In each slot of a servo motor's stator two coils of different phases lie side by side, with 460 V between them. This part keeps them apart, and keeps both from the iron.

Distances run from the motor's axis along the middle of the tooth on either side; the teeth are 30° apart.

- The coils leave a gap of 0.7 mm in the middle of the slot.
- Bobbin flanges: inner face at 27.3 mm, reaching 6.95 mm to the side; outer face at 38.8 mm, reaching 10 mm. Both are 0.8 mm thick.
- Iron inside: tooth shoes, 4.4 mm to the side at 27.3 mm, and bridges at radius 26.6 mm. Iron outside: a recess whose floor is at 39.45 mm, starting 7.3 mm to the side.
- Creepage from coil to iron: at least 3 mm.
- Core 78 mm long; the part slides in endwise and is potted. 60,000 a year.

The section is the same all along the slot, so the part is cut from an extruded profile; no mould has to fill a half-millimetre wall 88 mm long. PPSU keeps its shape in a hot winding.

A 0.5 mm web stands in the 0.7 mm gap, with 0.1 mm on either side for sliding in. A flat strip would part the coils, but at the outer end leave only the flange's 0.8 mm edge and a 0.65 mm gap between wire and iron. So the web has feet at both ends, which lap behind the bobbins' flanges.

The inner feet end 4.9 mm from a tooth's middle, the outer ones 7.5 mm. Creepage then runs over the flange's edge and along its back: 0.8 + 2.05 mm and on to the shoe inside, 0.8 + 2.5 mm outside, over 3 mm at both. Each pair of feet is bent to follow the two flanges, with a 5 mm radius between. The piece stands 5 mm out of each end of the core.

The model, in CadQuery:

```python
"""Phase separator. In a slot that lies along +x: a web between two coils, and feet that lap both bobbins' flanges by 3 mm of creepage. Origin: the axis, at the core's middle."""

from math import cos, radians, sin, tan
import cadquery as cq

SHEET_T = 0.5
STACKS = 3
STACK_SHEETS = 52
TEETH = 12
SHOE_X = 27.3
YOKE_X = 38.9
BOBBIN_PLAY = 0.1
SEPARATOR_T, SEPARATOR_OUT, SEPARATOR_PLAY, FOOT_R, INNER_FOOT, OUTER_FOOT = 0.5, 5, 0.05, 5, 4.9, 7.5  # its feet end so far from a tooth's middle
SHEETS = STACKS * STACK_SHEETS
CORE_L = SHEETS * SHEET_T
PITCH = 360 / TEETH
SLOT_SLOPE = tan(radians(PITCH / 2))
BOBBIN_BACK = YOKE_X - BOBBIN_PLAY


def polar(r, angle):
    return r * cos(radians(angle)), r * sin(radians(angle))


def turned(corner, angle):
    """A corner (x, y) turned about the axis."""
    (x, y), (c, s) = corner, polar(1, angle)
    return x * c - y * s, x * s + y * c


def mirrored(corners):
    """The same run of corners on the other side of the x axis, backward."""
    return [(x, -y) for x, y in corners[::-1]]


def slot_side(x, aside):
    """How far from a tooth's middle, at x, lies a line that runs aside from the middle of the slot."""
    return x * SLOT_SLOPE - aside / cos(radians(PITCH / 2))


inner, outer = SHOE_X - SEPARATOR_PLAY, BOBBIN_BACK + SEPARATOR_PLAY
front, back, web = inner - SEPARATOR_T, outer + SEPARATOR_T, SEPARATOR_T / 2
side = [turned(c, -PITCH / 2) for c in [(front, INNER_FOOT), (inner, INNER_FOOT), (inner, slot_side(inner, web)), (outer, slot_side(outer, web)), (outer, OUTER_FOOT), (back, OUTER_FOOT)]]
apex = [turned((x, slot_side(x, 0)), -PITCH / 2) for x in (front, back)]
separator = (
    cq.Workplane("XY")
    .polyline([apex[0], *side, apex[1], *mirrored(side)])
    .close()
    .extrude(CORE_L / 2 + SEPARATOR_OUT, both=True)
    # the feet's bends, on the slot's middle
    .edges("|Z")
    .edges(cq.selectors.BoxSelector((0, -0.01, -CORE_L), (2 * YOKE_X, 0.01, CORE_L)))
    .fillet(FOOT_R)
)

result = separator
```
